- Holds a jack stand's toothed post at its height. A handle swings it clear.
- Datum: the pivot axis, in the middle between two cheeks 25.4 mm apart.
- Shaft: 12 mm, supported from 12.7 to 18.8 mm each side of the middle. It bends under the load, so the load should reach it close to the cheeks.
- A 4 mm spring pin, 24 long, crosses the shaft in the middle, through a 4.5 mm hole, and must turn this part with it. That play keeps the load off the pin, as long as the shaft has less in its bore. It rises rearward at 50 degrees.
- Teeth: level underside 21 above the axis, root 22.5 ahead, 6 deep, pitch 15.5.
- A guide plate stands 13.1 to 15.8 ahead, its top 5 above the axis.
- A stop edge lies 0.6 behind the axis and 18.5 above; the swing should be about 24 degrees.
- Load: 19.6 kN down from the tooth, and 1.5 times that without general yielding. Load must never open it.
- Damp, with little care. 60,000 a year.

With the tooth above and ahead of the pivot, load turns the nose into the root, so the pawl locks itself. The nose is 4 mm thick with a 1.2 mm tip radius. Its top slopes by 2.5 degrees, so that it lies level once the load has taken up the play. The arm arches over the guide plate to a hub of 12 mm radius.

The thrust on the shaft is about 28 kN. A bore bearing over the full 24 mm width would put each half's load 6 mm from the middle. I core the hub out, 15 mm across, and leave a 3 mm land at each side. That moves the load out to 10.5 mm and nearly halves the shaft's bending arm. Each land bears 14,000 / (12 x 3) = 390 MPa.

This calls for 42CrMo4 at 36 HRC, which yields at about 950 MPa. Investment casting forms the hollow and needs no draft, so the nose is straight across its width. The 12.3 mm bore and the pin's hole are drilled. Phosphate and oil protect it.

The model, in CadQuery:

```python
"""Pawl. Its nose seats in a tooth's root, above and ahead of the pivot, so that load turns it in; it arches over the rear guide."""

from math import cos, radians, sin, tan
import cadquery as cq

SHEET = 3.42  # 10 gauge: the cheeks and the wall ahead of the post
FRONT_Y = -26
PIVOT_Y = 20
POST_D = 25.5
FRONT_PLAY = 0.55
TOOTH_DEPTH = 6
PAWL_W, PAWL_BORE, PAWL_R, NOSE_R = 24, 12.3, 12, 1.2
HUB_LAND, HUB_CORE, HUB_FILLET = 3, 15, 1  # the hub is cored out between two lands, so that it loads the shaft only beside the cheeks
NOSE_H, NOSE_T, NOSE_L = 21, 4, 7  # above the pivot; thickness; length of its flat top
SETTLE = radians(2.5)  # the pawl turns in so far as the load takes up all play, and its top then lies level
SPRING_PIN_D = 4
CROSS_TILT = 50  # square to the pawl's thrust, where the cross hole weakens the shaft least
POST_Y = FRONT_Y + SHEET + FRONT_PLAY + POST_D / 2
ROOT_Y = POST_D / 2 - TOOTH_DEPTH
THRUST = cq.Plane(
    origin=(0, 0, 0),
    xDir=(0, cos(radians(CROSS_TILT - 90)), sin(radians(CROSS_TILT - 90))),
    normal=(1, 0, 0),
)  # its x runs from the pawl's nose through the pivot


def hub_core():
    """The hollow in the pawl's hub: clear of the shaft all round, and open away from the nose."""
    return (
        cq.Workplane(THRUST)
        .center(2 * PAWL_R, 0)
        .slot2D(4 * PAWL_R + HUB_CORE, HUB_CORE)
        .extrude(PAWL_W / 2 - HUB_LAND, both=True)
        .faces("|X")
        .edges()
        .fillet(HUB_FILLET)
    )


nose_y = POST_Y + ROOT_Y - PIVOT_Y

# y, z and radius of each corner above the round of the hub
corners = [
    (PAWL_R, 9, PAWL_R),
    (nose_y + NOSE_L, NOSE_H - NOSE_L * tan(SETTLE), 8),
    (nose_y, NOSE_H, NOSE_R),
    (nose_y, NOSE_H - NOSE_T, 2),
    (-PAWL_R, 7.5, 5),
]

pawl = cq.Workplane("YZ").moveTo(-PAWL_R, 0).threePointArc((0, -PAWL_R), (PAWL_R, 0))
for y, z, _ in corners:
    pawl = pawl.lineTo(y, z)
pawl = pawl.close().extrude(PAWL_W / 2, both=True)
for y, z, radius in corners:
    pawl = pawl.edges("|X").edges(cq.selectors.NearestToPointSelector((0, y, z))).fillet(radius)

bore = cq.Workplane("YZ").circle(PAWL_BORE / 2).extrude(PAWL_W / 2, both=True)
cross_hole = (
    cq.Workplane("XY")
    .circle(SPRING_PIN_D / 2)
    .extrude(3 * PAWL_R / 2, both=True)
    .rotate((0, 0, 0), (1, 0, 0), CROSS_TILT - 90)
)

result = pawl.cut(hub_core()).cut(bore).cut(cross_hole)
```
